Two water pipes leave a vacuum vessel through its double rear head. Each needs a passage that keeps vacuum, cooling water and air apart.

- Datum: the plane, square to the pipe, on which a loose gland ring sits outside.
- The pipe is 42 mm across and may lie 3.5 mm off centre to any side. It is pushed in from inside the vessel and must not touch the passage.
- The gland follows the pipe: 74 mm outside, 42.4 mm bore, plain flat face. A cap with an M85 × 2 internal thread clamps it, reaching 19 mm past the datum.
- Both heads slope. The outer one's outside comes to 39 mm from the datum; the inner one's inside lies up to 123 mm from it.
- Between the heads: water at 3 bar. Inside: vacuum, or gas at 1.2 bar.
- 40 a year.

The passage is a thick tube welded into both heads. I choose stainless 304, as the tube has water round its middle and vacuum in its bore, where rust would do harm. It is turned from hollow bar.

The bore is 42 + 2 × 4 = 50 mm, so a pipe that lies 3.5 mm off still clears it by 0.5 mm. The outside is 85 mm for the cap, with 24 mm of M85 × 2 thread; that ends 15 mm short of the outer head and leaves room for its weld. At 135 mm long, the tube stands 12 mm past the inner head's lowest point for the weld there.

The gland's face is plain, so the O-ring groove is in the tube's end, from 54 to 64.4 mm across. The gland still covers it when shifted by 4 mm: its edge then lies at 33 mm radius, the groove's at 32.2 mm.

A 6 mm chamfer at the inner mouth guides the pipe in.

The part in CadQuery (millimetres):

```python
"""Water lead tube."""

import cadquery as cq

GROOVE_DEPTH, GROOVE_WIDTH = 0.75, 1.3  # O-ring grooves, in cord diameters
POWER_PORT_TUBE, POWER_PORT_WALL, POWER_PORT_CORD = 80, 17, 4
LEAD_TUBE_D = 85
LEAD_TUBE_LENGTH = 135
LEAD_TUBE_CONE = 6
LEAD_FLOAT = 4
MANIFOLD_D = 42


def groove(seal):
    """The groove for an O-ring (bore, cord) in a face that looks along +z: the ring lies on its inner wall."""
    d, cord = seal
    return (
        cq.Workplane("XY")
        .circle(d / 2 + GROOVE_WIDTH * cord)
        .circle(d / 2)
        .extrude(-GROOVE_DEPTH * cord)
    )


LEAD_TUBE_BORE = MANIFOLD_D + 2 * LEAD_FLOAT
LEAD_FACE_SEAL = (POWER_PORT_TUBE - 2 * POWER_PORT_WALL + 2 * POWER_PORT_CORD, POWER_PORT_CORD)


def make_water_lead_tube():
    """The manifold passes it without touching; the gland seals on its end."""
    return (
        cq.Workplane("XY")
        .circle(LEAD_TUBE_D / 2)
        .extrude(-LEAD_TUBE_LENGTH)
        .faces("<Z or >Z")
        .edges()
        .chamfer(1.5)
        .faces(">Z")
        .workplane()
        .hole(LEAD_TUBE_BORE)
        .faces("<Z")
        .edges(cq.selectors.RadiusNthSelector(0))
        .chamfer(LEAD_TUBE_CONE)
        .cut(groove(LEAD_FACE_SEAL))
    )


result = make_water_lead_tube()
```
